Please design the plate that closes our gearbox on the side away from the drum. Measure from the axle centre in the mid plane: X to the motor, Y to the drum, Z up, in mm.

The 4 mm axle turns at X 0, Z 0 and loads the plate with up to 31 N; its thrust shim ends at Y −5.0. Two 2 mm pins, fixed in the other half, set the gear centres: (12, 3.5) ending at Y −10.5, and (20.19, −4.5) ending at Y −11.1. Their gears end at Y −8.6 and −8.9. The first carries teeth 19.05 across from Y −5.6.

Posts end at Y −8.8 with 3.9 × 1.3 spigots, drilled for 2.9 screws, at X/Z −13/−8.5, 29/−7.3, 24.5/14 and −13/7.5. Positions scatter by 0.14 between the halves.

Both halves hold the motor: 23.8 across, axis Z 3.5, front X 32. Its cradle's screw hole is at (37.5, −15.2, 1.5). The mounting board lies at Z −11.5, with a 3 mm screw at X 15, Y −16. We need 20,000 yearly.

The gear pins must locate this plate, because they hold the gear centres. Their seats are 2.05 mm. One spigot enters a slot of 4.2 × 4.0 mm that points between the pins, so it only stops the plate from turning. The other three sockets are 4.2 mm and leave room for the scatter.

The axle bore is 14 mm long, half of it in an outside boss. The large gear's teeth pass 12.5 − 9.5 = 3.0 mm from the axle's centre, inside the inner boss's 3.6 mm radius, so 110° of that boss is left out.

A 0.4 mm lip round a 1.6 mm window traps the longer pin and leaves its end visible. The other pin has a closed floor.

The plate is injection moulded in ABS, 2 mm thick, with drafted bosses. It carries half of the motor collar, a rib that stops the motor's front, a screw ear that spreads into the wall, and a slotted foot.

The part in build123d (millimetres):

```python
"""Side plate."""

import math
from build123d import *

DRAFT, DEEP_DRAFT = 0.8, 0.6
PLAY = 0.2  # of moulded fits, on the diameter
RUN_PLAY = 0.15  # of moulded bores on the axle and the ground gear pins
SEAT_PLAY = 0.05  # of the gear pins in the side plate
END_PLAY = 0.2  # at each end of a gear and of the axle's stack
LEAD_IN, ROOT_R = 0.3, 0.5
MODULE = 0.5
FACE = 3
WHEEL_TEETH = 21  # one worm start
GEAR_TEETH = 36  # compound gear and output gear
WHEEL_PINION_TEETH = 9
WHEEL_PINION_SHIFT = 0.7
COMPOUND_SHIFT = -0.2
FIRST_CLOSING = 0.05  # the tooth force parts the gears again
PINION_TEETH = 14
WORM_PITCH_D = 5.5
WORM_CENTRES = (WORM_PITCH_D + MODULE * WHEEL_TEETH) / 2
FIRST_CENTRES = MODULE * ((WHEEL_PINION_TEETH + GEAR_TEETH) / 2 + WHEEL_PINION_SHIFT + COMPOUND_SHIFT) - FIRST_CLOSING
FINAL_CENTRES = MODULE * (PINION_TEETH + GEAR_TEETH) / 2
MOTOR_Z = 3.5
COMPOUND_AT = (math.sqrt(FINAL_CENTRES**2 - MOTOR_Z**2), MOTOR_Z)
WHEEL_AT = (COMPOUND_AT[0] + math.sqrt(FIRST_CENTRES**2 - WORM_CENTRES**2), MOTOR_Z - WORM_CENTRES)
WHEEL_Y, WHEEL_L = FACE / 2, 10.4  # each gear runs from its Y toward the side plate
COMPOUND_Y = -1.2
COMPOUND_L = 7.4
COMPOUND_HUB_D = 4.4
OUTPUT_Y = -0.7
OUTPUT_L = 4.2
GEAR_PIN_D = 2
WALL, INSIDE = 2, 10.2
OUTSIDE = INSIDE + WALL
CORNER_R, EDGE_R = 3, 0.4
FRONT_POST_X, LOW_POST_Z, HIGH_POST_Z = -13, -8.5, 14
POSTS = [(FRONT_POST_X, LOW_POST_Z), (29, -7.3), (24.5, HIGH_POST_Z), (FRONT_POST_X, 7.5)]
FOOT_Z, TOP_Z, REAR_X = LOW_POST_Z - CORNER_R, HIGH_POST_Z + CORNER_R, 35.5
POST_END = -8.8
POST_SOCKET_D = 6
SPIGOT_D = 3.9
SPIGOT_PLAY, SPIGOT_ROOM = 0.1, 0.3  # across the slotted socket; along it, and in the round ones
SLOT_AT, SLOT_AIM = POSTS[0], (Vector(COMPOUND_AT) + Vector(WHEEL_AT)) / 2  # the gear pins locate the side plate; the slot points between them and clocks it
SLOT_ANGLE = math.degrees(math.atan2(SLOT_AIM.Y - SLOT_AT[1], SLOT_AIM.X - SLOT_AT[0]))
SCREW_HOLE_D = 3.2
AXLE_BOSS_D, OUTER_BOSS_D, OUTER_BOSS_TAPER, PLATE_BOSS_L = 7.2, 7.8, 4, 7
BOSS_RELIEF = 110  # degrees of the inner axle boss left out for the compound gear
PIN_WINDOW_D, PIN_LIP = 1.6, 0.4  # the wheel's pin shows through the side plate, which traps it
PLATE_FLOOR = 1  # of the compound pin's seat in the side plate
LUG_X, LUG_ROOT, LUG_TIP, LUG_L, LUG_T = 15, 12, 7.6, 7, 2.4  # one on each side
LUG_SLOT, LUG_SLOT_Y = (5.2, 3.2), 15.4  # for 3 mm screws, 32 apart
LUG_SEAT, LUG_RIB_L, LUG_RIB_H = 7.2, 5.4, 3  # a head or an ISO 7089 washer of 7 lies flat between the ribs
SEAM = 0.2  # between the halves of end wall, collar and hood; it stays open, so that the frame screws clamp the motor
COLLAR_D, COLLAR_L, HOOD_L = 26.6, 2, 6
BULGE_X, BULGE_RAMP = 31.2, 2  # the collar runs on over each wall, far enough to close it round the motor's front
CLAMP_FLATS, CLAMP_SQUEEZE = 4, 0.15  # flats in the collar centre the can and hold it against torque and thrust
STOP_T, STOP_L = 1, 10  # a rib on the side plate faces the sensor board's seat in the other half: the motor's front bears on both
EAR_Y, EAR_Z, EAR_D, EAR_L, EAR_FLARE = 15.2, 1.5, 3.8, 4, 15
EAR_PILOT_D = 1.35
CRADLE_X = REAR_X + COLLAR_L
CRADLE_TOP = 8.7
MOTOR_X = 32
MOTOR_D = 23.8
MOTOR_SEAT_D, MOTOR_SEAT_R = MOTOR_D + PLAY, 1
AXLE_D = 4
SHIM_T = 0.5
SHIM_SEAT = 0.4  # the shim lies this deep in the output gear
SHIM_Y = OUTPUT_Y - OUTPUT_L + SHIM_SEAT - SHIM_T
BOARD_T = 0.8
BOARD_Y = 9.6


def side(y):
    """The plane at that Y. Its own x and y are X and Z, and it faces the side plate."""
    return Plane.XZ.offset(-y)


def across(x):
    """The plane at that X. Its own x and y are Y and Z, and it faces the motor's rear."""
    return Plane.YZ.offset(x)


def polar(r, angle):
    return r * math.cos(angle), r * math.sin(angle)


def bore(start, way, d, depth, mouth=LEAD_IN, draft=0):
    """A hole with a lead-in chamfer, to be subtracted; with draft, d is its size at the far end."""
    wide = d / 2 + (depth - mouth) * math.tan(math.radians(draft))
    with BuildPart(mode=Mode.PRIVATE) as hole:
        with BuildSketch(Plane.XZ):
            Polygon((0, 0), (wide + mouth, 0), (wide, mouth), (d / 2, depth), (0, depth), align=None)
        revolve(axis=Axis.Z)
    return Plane(start, z_dir=way) * hole.part


def roots(part, centre, d):
    """The round edge of that size and centre, where a boss or a recess meets a face."""
    return [e for e in part.edges().filter_by(GeomType.CIRCLE) if abs(2 * e.radius - d) < 0.01 and (e.arc_center - Vector(centre)).length < 0.01]


def lug_slot(hand, depth):
    with BuildPart(mode=Mode.PRIVATE) as slot:
        with BuildSketch(Plane.XY.offset(FOOT_Z + LUG_T)):
            with Locations((LUG_X, hand * LUG_SLOT_Y)):
                SlotOverall(*LUG_SLOT, rotation=90)
        extrude(amount=-depth)
    return slot.part


def frame_wall(hand):
    """A side wall with its slotted foot lug: hand is 1 on the drum's side and -1 on the other."""
    with BuildPart(mode=Mode.PRIVATE) as wall:
        with BuildSketch(side(hand * INSIDE)):
            Polygon(POSTS[0], (REAR_X, LOW_POST_Z), (REAR_X, HIGH_POST_Z), POSTS[2], POSTS[3], align=None)
            offset(amount=CORNER_R)
        extrude(amount=-hand * WALL, taper=DRAFT)
        fillet(wall.edges().group_by(Axis.Y)[-1 if hand > 0 else 0], EDGE_R)
        split(bisect_by=across(REAR_X), keep=Keep.BOTTOM)
        root, tip = hand * (OUTSIDE - EDGE_R), hand * (OUTSIDE + LUG_L)
        with BuildSketch(Plane.XY.offset(FOOT_Z - 1)):
            Polygon(*[(LUG_X + hand * w / 2, y) for w, y in ((-LUG_ROOT, root), (LUG_ROOT, root), (LUG_TIP, tip), (-LUG_TIP, tip))], align=None)
        plan = extrude(amount=LUG_T + LUG_RIB_H + 1, dir=(0, 0, 1), mode=Mode.PRIVATE)
        slope = math.tan(math.radians(DRAFT))
        sole = [(root, FOOT_Z + WALL * slope), (tip, FOOT_Z + (WALL + LUG_L) * slope)]
        with BuildSketch(across(LUG_X)):
            Polygon(*sole, (tip, FOOT_Z + LUG_T - LUG_L * slope), (root, FOOT_Z + LUG_T), align=None)
        foot = extrude(amount=LUG_ROOT, both=True, mode=Mode.PRIVATE)
        with BuildSketch(across(LUG_X)):
            Polygon((root, FOOT_Z + LUG_T / 2), (hand * (OUTSIDE + LUG_RIB_L), FOOT_Z + LUG_T / 2), (hand * (OUTSIDE + LUG_RIB_L), FOOT_Z + LUG_T - LUG_L * slope), (root, FOOT_Z + LUG_T + LUG_RIB_H), align=None)
        ramp = extrude(amount=LUG_ROOT, both=True, mode=Mode.PRIVATE)
        with BuildSketch(Plane.XY.offset(FOOT_Z - 1)):
            mouth = LUG_SEAT + 2 * LUG_L * slope
            Polygon(*[(LUG_X + hand * w / 2, y) for w, y in ((-LUG_SEAT, root), (LUG_SEAT, root), (mouth, tip), (-mouth, tip))], align=None)
        between = extrude(amount=LUG_T + LUG_RIB_H + 2, dir=(0, 0, 1), mode=Mode.PRIVATE)
        add(plan & foot)
        add((plan & ramp) - between)
        add(lug_slot(hand, LUG_T), mode=Mode.SUBTRACT)
    return wall.part


def motor_seat():
    with BuildPart(mode=Mode.PRIVATE) as seat:
        with BuildSketch(across(MOTOR_X)):
            with Locations((0, MOTOR_Z)):
                Circle(MOTOR_SEAT_D / 2)
        extrude(amount=REAR_X + HOOD_L - MOTOR_X)
        fillet(seat.edges().group_by(Axis.X)[0], MOTOR_SEAT_R)
        with BuildSketch(across(REAR_X - WALL)):
            with Locations((0, MOTOR_Z)):
                with PolarLocations((MOTOR_D - CLAMP_SQUEEZE) / 2, CLAMP_FLATS, start_angle=180 / CLAMP_FLATS):
                    Rectangle(WALL, MOTOR_D / 2, align=(Align.MIN, Align.CENTER))
        extrude(amount=WALL + COLLAR_L, mode=Mode.SUBTRACT)
    return seat.part


def frame_half(hand):
    """A side wall with its screw ear and its half of the end wall, the collar and the hood."""
    own = Keep.BOTTOM if hand > 0 else Keep.TOP
    with BuildPart(mode=Mode.PRIVATE) as bulge:
        with BuildSketch(Plane.XY.offset(MOTOR_Z)):
            Polygon((BULGE_X, 0), (REAR_X, 0), (REAR_X, COLLAR_D / 2), (BULGE_X + BULGE_RAMP, COLLAR_D / 2), (BULGE_X, OUTSIDE - PLAY / 2), align=None)
        revolve(axis=Axis((0, 0, MOTOR_Z), (1, 0, 0)))
        split(bisect_by=side(hand * (INSIDE + WALL / 2)), keep=own)
    with BuildPart(mode=Mode.PRIVATE) as half:
        add(frame_wall(hand))
        add(bulge.part)
        with BuildSketch(side(hand * INSIDE)):  # end wall
            with Locations((REAR_X, (FOOT_Z + TOP_Z) / 2)):
                Rectangle(2 * WALL, TOP_Z - FOOT_Z)
        extrude(amount=hand * INSIDE, taper=DEEP_DRAFT)
        split(bisect_by=across(REAR_X), keep=Keep.BOTTOM)
        with BuildSketch(across(REAR_X)):  # collar, which runs on as a hood above the cradle
            with Locations((0, MOTOR_Z)):
                Circle(COLLAR_D / 2)
        extrude(amount=HOOD_L, taper=DRAFT)
        with BuildSketch(side(0)):
            Polygon((CRADLE_X, FOOT_Z), (REAR_X + HOOD_L, FOOT_Z), (REAR_X + HOOD_L, CRADLE_TOP + 1.5 * PLAY), (CRADLE_X, CRADLE_TOP + PLAY), align=None)
        extrude(amount=COLLAR_D, both=True, mode=Mode.SUBTRACT)
        split(bisect_by=side(hand * SEAM / 2), keep=own)

        root, tip = hand * (INSIDE + WALL / 2), hand * (EAR_Y + EAR_D / 2)  # the ear spreads into the wall
        flare = (EAR_Y - abs(root)) * math.tan(math.radians(EAR_FLARE))
        with BuildSketch(across(CRADLE_X)):
            with Locations((hand * EAR_Y, EAR_Z)):
                Circle(EAR_D / 2)
            Polygon(*[(y, EAR_Z + hand * z) for y, z in ((root, -EAR_D / 2 - flare), (hand * EAR_Y, -EAR_D / 2), (hand * EAR_Y, EAR_D / 2), (root, EAR_D / 2 + flare))], align=None)
        ear = extrude(amount=EAR_L + flare, dir=(-1, 0, 0), mode=Mode.PRIVATE)
        with BuildSketch(Plane.XY.offset(EAR_Z)):
            Polygon((CRADLE_X, root), (CRADLE_X, tip), (CRADLE_X - EAR_L, tip), (CRADLE_X - EAR_L - flare, root), align=None)
        add(ear & extrude(amount=EAR_D, both=True, mode=Mode.PRIVATE))
        add(bore((CRADLE_X, hand * EAR_Y, EAR_Z), (-1, 0, 0), EAR_PILOT_D, EAR_L + flare, PLAY), mode=Mode.SUBTRACT)
    return half.part


with BuildPart() as plate:
    add(frame_half(-1))
    with Locations((MOTOR_X, -INSIDE, MOTOR_Z)):
        Box(STOP_T, INSIDE - BOARD_Y + BOARD_T, STOP_L, align=(Align.MAX, Align.MIN, Align.CENTER))
    add(motor_seat(), mode=Mode.SUBTRACT)
    with BuildSketch(side(-INSIDE)):  # sockets for the posts' spigots
        with Locations(*POSTS):
            Circle(POST_SOCKET_D / 2)
    extrude(amount=-(INSIDE + POST_END), taper=DRAFT)
    for x, z in POSTS[1:]:
        add(bore((x, POST_END, z), (0, -1, 0), SPIGOT_D + SPIGOT_ROOM, INSIDE + POST_END, PLAY / 2), mode=Mode.SUBTRACT)
    with BuildSketch(side(POST_END)):
        with Locations(SLOT_AT):
            SlotOverall(SPIGOT_D + SPIGOT_ROOM, SPIGOT_D + SPIGOT_PLAY, rotation=SLOT_ANGLE)
    extrude(amount=INSIDE + POST_END, mode=Mode.SUBTRACT)
    chamfer(plate.edges(Select.LAST).group_by(Axis.Y)[-1], PLAY / 2)
    with BuildSketch(side(-OUTSIDE)):
        Circle(OUTER_BOSS_D / 2)
    extrude(amount=PLATE_BOSS_L, taper=OUTER_BOSS_TAPER)
    fillet(roots(plate, (0, -OUTSIDE, 0), OUTER_BOSS_D), ROOT_R)
    thrust = SHIM_Y - END_PLAY
    with BuildSketch(side(-INSIDE)):
        Circle(AXLE_BOSS_D / 2)
        toward, spread = math.atan2(COMPOUND_AT[1], COMPOUND_AT[0]), math.radians(BOSS_RELIEF / 2)
        Polygon((0, 0), polar(2 * AXLE_BOSS_D, toward - spread), polar(2 * AXLE_BOSS_D, toward + spread), align=None, mode=Mode.SUBTRACT)
    extrude(amount=-(INSIDE + thrust), taper=DRAFT)
    for (x, z), y, floor in ((COMPOUND_AT, COMPOUND_Y - COMPOUND_L, PLATE_FLOOR - OUTSIDE), (WHEEL_AT, WHEEL_Y - WHEEL_L, PIN_LIP - OUTSIDE)):
        with BuildSketch(side(-INSIDE)):
            with Locations((x, z)):
                Circle(COMPOUND_HUB_D / 2)
        extrude(amount=-(INSIDE + y - END_PLAY), taper=DRAFT)
        fillet(roots(plate, (x, -INSIDE, z), COMPOUND_HUB_D), ROOT_R)
        add(bore((x, y - END_PLAY, z), (0, -1, 0), GEAR_PIN_D + SEAT_PLAY, y - END_PLAY - floor), mode=Mode.SUBTRACT)
    for end in (thrust, -OUTSIDE - PLATE_BOSS_L):
        add(bore((0, end, 0), (0, -INSIDE - end, 0), AXLE_D + RUN_PLAY, abs(INSIDE + end), draft=DEEP_DRAFT), mode=Mode.SUBTRACT)
    with Locations(side(-OUTSIDE)):
        with Locations(*POSTS):
            Hole(SCREW_HOLE_D / 2, WALL)
        with Locations(WHEEL_AT):
            Hole(PIN_WINDOW_D / 2, WALL)

result = plate.part
```
